A model glider's pushrod is plain spring steel wire, 1.8 mm thick, and at each end it must carry a nylon clevis with an M2 × 0.4 thread 9 mm deep. Design the piece that joins the two in line. It carries up to 34 N along the wire, must let the clevis be backed out 2 mm to set the control's neutral position, and shouldn't be thicker than the clevis's 3.8 mm barrel. The yearly need is 1200.

Hard wire is awkward to thread, so the thread gets its own piece, bonded over the wire. Free-cutting brass C360 is turned from 3 mm bar, and the bar's own surface serves as the sleeve's outside.

The sleeve is 10 mm long, with a 1.9 mm bore 7 mm deep. That leaves 0.05 mm all round the wire for thin glue. The bond carries 34 N on π × 1.8 × 7 = 40 mm², or 0.9 MPa. The mouth opens to 2.2 mm to guide the wire.

The stud is 9 mm long, as deep as the clevis's thread. Backed out 2 mm, it still reaches 7 mm into the nylon. A relief, 1.5 mm in diameter and 1.3 mm wide, lets the thread run out before the shoulder, so the clevis can be run home against it. This is the weakest section: 34 N on 1.77 mm² is 19 MPa.

The part in CadQuery (millimetres):

```python
"""Threaded end. M2 stud on a sleeve that is bonded over the rod; the shoulder is at z = 0."""

import math
import cadquery as cq

END_D, END_L, END_BORE, END_DEPTH = 3, 10, 1.9, 7
END_THREAD = 2
END_THREAD_L = 9
END_CHAMFER = 0.3
END_RELIEF_D, END_RELIEF_W, END_MOUTH = 1.5, 1.3, 2.2

stud, relief, bore, floor = END_THREAD / 2, END_RELIEF_D / 2, END_BORE / 2, END_L - END_DEPTH
end = (
    cq.Workplane("XZ")
    .polyline([
        (0, -END_THREAD_L),
        (stud - END_CHAMFER, -END_THREAD_L),
        (stud, END_CHAMFER - END_THREAD_L),
        (stud, -END_RELIEF_W),
        (relief, -END_RELIEF_W),
        (relief, 0),
        (END_D / 2, 0),
        (END_D / 2, END_L),
        (END_MOUTH / 2, END_L),
        (bore, END_L + bore - END_MOUTH / 2),
        (bore, floor),
        (0, floor - bore / math.tan(math.radians(59))),
    ])
    .close()
    .revolve(360, (0, 0, 0), (0, 1, 0))
)

result = end
```
